The wearer of an exoskeleton stands on this plate with his right shoe, up to 290 mm long and 100 mm wide; the toe may overhang by 40 mm. Two are needed a year.

Datum: outer edge, beside the ankle (mm).
- Load: 750 N, on a flat floor, through a glued 2 mm rubber sole. A rubber mat lies on top.
- Three load cells, 20 across and 5 high plus a 0.8 button, which must press 0.3 into the mat. Places: 74 in, 133 forward; 34 in, 92 forward; 52 in, 62 back. Two M3 screws each from below, 13 apart.
- Amplifier 30 × 22 × 5; its lead arrives at the outer edge, 46 back.
- Outer edge: M4 screws at 0, 34, 61 and 71, forward and back, 6 above the floor.
- Straps at 100 forward and 16 back, clamped at both edges by M3 screws 20 apart, 8.5 in from the edge.
- It is lifted at every step, so keep it light.

The electronics set the thickness. A 5.5 mm deep seat in an 8 mm plate leaves a 2.5 mm floor, and puts each cell's button 0.3 mm above the top. The same 8 mm leaves 2 mm of metal each side of the M4 threads in the outer edge.

The outline is 254 mm long, 107 mm wide at the ball and 98 mm at the heel, so a 290 mm shoe overhangs by 36 mm. Ways 7 mm wide join the cells to the amplifier's recess and lead out at the edge, so no cable stands proud under the shoe.

Ten pockets, 6 mm deep, lighten it from below between the seats. They leave a 2 mm skin, and the ribs carry the load to the sole. With 750 N spread over 60 cm², the skin of the largest pocket, 36 mm square, sees about 0.31 × 0.125 × 36² / 2² = 13 MPa.

It is milled from 6061-T6 plate from both faces, and the edge is drilled and tapped. The cells' M3 screws are countersunk below.

The model, in CadQuery:

```python
"""Right foot plate."""

import math

import cadquery as cq

PITCH = {3: 0.5, 4: 0.7, 5: 0.8, 6: 1.0, 8: 1.25}
CLEARANCE = {3: 3.4, 4: 4.5, 5: 5.5, 6: 6.6}
SUNK_HEAD = {3: (6.72, 2), 5: (11.2, 3), 6: (13.44, 4)}  # ISO 10642: diameter, key
BRACKET_SCREWS_Y = (-34, 0, 34)
STRUT_FOOT = (66, 24)
STRUT_BRACKET_W = 20
FOOT_T = 8
TOE, HEEL, FORE_W, HEEL_W = -170, 84, 107, 98
CELLS = ((-74, -133), (-34, -92), (-52, 62))
CELL_D = 20
CELL_SEAT = 5.5
CELL_SCREW_PITCH = 13
AMPLIFIER_AT, AMPLIFIER_SIZE, LEAD_WAY_W, LEAD_WAY_Y = (-52, 10), (30, 22, 5), 7, 46
FOOT_POCKET_DEPTH = 6  # from below, between these corners
FOOT_POCKETS = ((-46, -158, -22, -108), (-46, -77, -14, -43), (-46, -40, -14, -6), (-32, -3, -15, 37), (-92, -118, -58, -82), (-94, -79, -58, -43),
                (-93, -40, -58, -6), (-84, -3, -72, 27), (-88, 38, -67, 62), (-37, 52, -22, 70))
CLAMP_IN = 8.5
CLAMP_SCREW_PITCH = 20
FOOT_STRAP_Y = (-100, 16)


def both(v):
    return -v, v


def footprint():
    """The left foot's outline, as corners (x, y, radius)."""
    heel_corner = STRUT_FOOT[0] + STRUT_BRACKET_W / 2
    return ((0, TOE, 50), (0, heel_corner, 2), (-20, heel_corner, 10), (-32, HEEL, 25),
            (-HEEL_W, HEEL, 44), (-HEEL_W, -40, 60), (-FORE_W, -70, 60), (-FORE_W, TOE, 52))


CELL_SCREWS = [(x + dx, y) for x, y in CELLS for dx in both(CELL_SCREW_PITCH / 2)]
OUTER_EDGE_SCREWS_Y = [*BRACKET_SCREWS_Y, *[y + dy for y in both(STRUT_FOOT[0]) for dy in both(STRUT_BRACKET_W / 4)]]
STRAP_ENDS = ((0, FOOT_STRAP_Y[0], -1), (0, FOOT_STRAP_Y[1], -1), (-FORE_W, FOOT_STRAP_Y[0], 1), (-HEEL_W, FOOT_STRAP_Y[1], 1))  # the plate's edge, y, the way in
CLAMPS = [(x + way * CLAMP_IN, y) for x, y, way in STRAP_ENDS]
CLAMP_SCREWS = [(x, y + dy) for x, y in CLAMPS for dy in both(CLAMP_SCREW_PITCH / 2)]


def make_left_foot_plate():
    """The wearer stands on it. Seats for the load cells and their amplifier, and ways for their leads, are sunk into its top"""
    spine = AMPLIFIER_AT[0]
    ways = [((spine, CELLS[0][1]), CELLS[2]), ((spine, LEAD_WAY_Y), (LEAD_WAY_W, LEAD_WAY_Y)), *[((spine, y), (x, y)) for x, y in CELLS[:2]]]
    top = cq.Workplane("XY", origin=(0, 0, FOOT_T))
    underside = cq.Workplane("YX")  # local x is the plate's y
    outer_edge = cq.Workplane("YZ", origin=(0, 0, FOOT_T / 2))

    corners = footprint()
    plate = cq.Workplane("XY").polyline([(x, y) for x, y, _ in corners]).close().extrude(FOOT_T)
    for x, y, radius in corners:
        plate = plate.edges(cq.selectors.NearestToPointSelector((x, y, FOOT_T / 2))).fillet(radius)

    plate = plate.copyWorkplane(top).pushPoints(CELLS).circle(CELL_D / 2 + 1).cutBlind(-CELL_SEAT)
    amplifier_seat = (
        cq.Workplane("XY")
        .box(AMPLIFIER_SIZE[0] + 3, AMPLIFIER_SIZE[1] + 3, CELL_SEAT, centered=(True, True, False))
        .edges("|Z").fillet(3.5)
        .translate((*AMPLIFIER_AT, FOOT_T - CELL_SEAT))
    )
    plate = plate.cut(amplifier_seat)
    for (x0, y0), (x1, y1) in ways:
        length = math.dist((x0, y0), (x1, y1)) + LEAD_WAY_W
        angle = math.degrees(math.atan2(y1 - y0, x1 - x0))
        plate = (
            plate.copyWorkplane(top)
            .pushPoints([((x0 + x1) / 2, (y0 + y1) / 2)])
            .slot2D(length, LEAD_WAY_W, angle)
            .cutBlind(-CELL_SEAT)
        )

    for x0, y0, x1, y1 in FOOT_POCKETS:
        pocket = (
            cq.Workplane("XY")
            .box(x1 - x0, y1 - y0, FOOT_POCKET_DEPTH, centered=False)
            .edges("|Z").fillet(4.5)
            .translate((x0, y0, 0))
        )
        plate = plate.cut(pocket)

    plate = (
        plate.copyWorkplane(underside)
        .pushPoints([(y, x) for x, y in CELL_SCREWS])
        .cskHole(CLEARANCE[3], SUNK_HEAD[3][0], 90, depth=FOOT_T)
    )
    plate = plate.copyWorkplane(top).pushPoints(CLAMP_SCREWS).hole(3, FOOT_T)

    # blind M4 threads: the tap drill goes two pitches further
    edge_screws = [(y, 0) for y in OUTER_EDGE_SCREWS_Y]
    plate = plate.copyWorkplane(outer_edge).pushPoints(edge_screws).hole(4, 9)
    plate = plate.copyWorkplane(outer_edge).pushPoints(edge_screws).hole(4 - PITCH[4], 9 + 2 * PITCH[4])
    return plate


result = make_left_foot_plate().mirror("YZ")
```
